We need 300 a year of the swinging frame that carries a laser holder over the tilt servo of an aiming head. From the middle of the tilt axis (x along it, y to the rear, z up with the beam level), a driven disc faces outward at x = −24.7 mm and a free idler disc at +24.7 (it can slide 0.5 mm inward and 0.3 mm outward, to let the frame on and follow its width), each 20 mm across with eight M2 threads on a 16 mm circle; a 10.46 mm washer stands out of each disc, turning with the driven one but fixed at the idler, and the holder needs a flat seat with two M2.5 screws at (±5.25, −4.3) and two 2 mm dowels at (±17, 6) that keep it square. The servo and its bracket reach 32.3 mm from the axis and must be passed, a fixed stop edge at y = 32, z = 6.6 has to catch the right side at about 60° up, and the drive can stall at 2.45 N·m.

Two discs facing outward and a seat above them call for a U, and one strip of 2 mm 5052 gives it with two bends and no press tool. It is laser-cut, bent over a mandrel to 49.4 mm inside, reamed and anodised.

The legs are 20 mm wide, like the discs. Their rear edge, 10 mm behind the centre line, meets the stop at about 60°. The seat lies 41 mm above the axis. Its underside is at 39 mm, which leaves 6.7 mm to the servo's bracket for nuts and screw ends.

The left hole is 10.5 mm and centres on its washer. The right one is 10.8 mm, since that leg turns round a fixed washer. The dowel holes are 1.98 mm for a press fit. Each leg has two tie slots of 3 x 5.5 mm. Against the stop the seat twists, at most with 3 × 2,450 / (17.2 × 2²) = 107 MPa in shear at a screw hole. That is near yield and is to be tested.

The model, in CadQuery:

```python
"""Yoke."""

import cadquery as cq

REAR_H, MIDDLE_H, DECK_H, COVER_H = 4.4, 17.8, 2.4, 15.4
DECK_Z = REAR_H + MIDDLE_H
COVER_Z = DECK_Z + DECK_H
CASE_H = COVER_Z + COVER_H
PAD_H = 0.6
RING_D = 16.0
RING_COUNT = 8
HORN_FACE_Z = 45.0
RECESS_D = 10.5
IDLER_FACE = HORN_FACE_Z - CASE_H - PAD_H
IDLER_RECESS_D = 10.8  # idler and right leg turn round their washer
SHEET = 2.0
BEND_R = 2.0  # inner radius of one thickness
CLEAR_M2, CLEAR_M25 = 2.2, 2.8
YOKE_GAP = HORN_FACE_Z + IDLER_FACE
YOKE_D, YOKE_RISE = 20.0, 41.0
TIE_SLOTS, TIE_SLOT_L, TIE_SLOT_W = [(-5.0, 26.5), (6.0, 15.8)], 5.5, 3.0
HOLDER_SCREWS = [(-5.25, -4.3), (5.25, -4.3)]
DOWELS = [(-17.0, 6.0), (17.0, 6.0)]
DOWEL_TIGHT_D = 1.98


def bent_block(half_width, top, radius):
    """A block from the leg ends up to the top, with its two upper bends rounded."""
    return (
        cq.Workplane("XY", origin=(0, 0, end))
        .box(2 * half_width, YOKE_D, top - end, centered=(True, True, False))
        .edges("|Y and >Z")
        .fillet(radius)
    )


inner, outer, end = YOKE_GAP / 2, YOKE_GAP / 2 + SHEET, -YOKE_D / 2
yoke = bent_block(outer, YOKE_RISE, BEND_R + SHEET).cut(bent_block(inner, YOKE_RISE - SHEET, BEND_R))

side = (
    cq.Workplane("YZ")
    .moveTo(-YOKE_D / 2, YOKE_RISE)
    .lineTo(-YOKE_D / 2, 0)
    .threePointArc((0, -YOKE_D / 2), (YOKE_D / 2, 0))
    .lineTo(YOKE_D / 2, YOKE_RISE)
    .close()
    .pushPoints([(0, 0)])
    .circle(RECESS_D / 2)
    .polarArray(RING_D / 2, 0, 360, RING_COUNT)
    .circle(CLEAR_M2 / 2)
    .pushPoints(TIE_SLOTS)
    .slot2D(TIE_SLOT_L, TIE_SLOT_W, 90)
    .extrude(outer, both=True)
)
idler_recess = cq.Workplane("YZ").circle(IDLER_RECESS_D / 2).extrude(outer)

top = cq.Workplane("XY", origin=(0, 0, YOKE_RISE))
screws = top.pushPoints(HOLDER_SCREWS).circle(CLEAR_M25 / 2).extrude(-SHEET)
dowels = (
    cq.Workplane("XY", origin=(0, 0, YOKE_RISE))
    .pushPoints(DOWELS)
    .circle(DOWEL_TIGHT_D / 2)
    .extrude(-SHEET)
)

result = yoke.intersect(side).cut(idler_recess).cut(screws).cut(dowels)
```
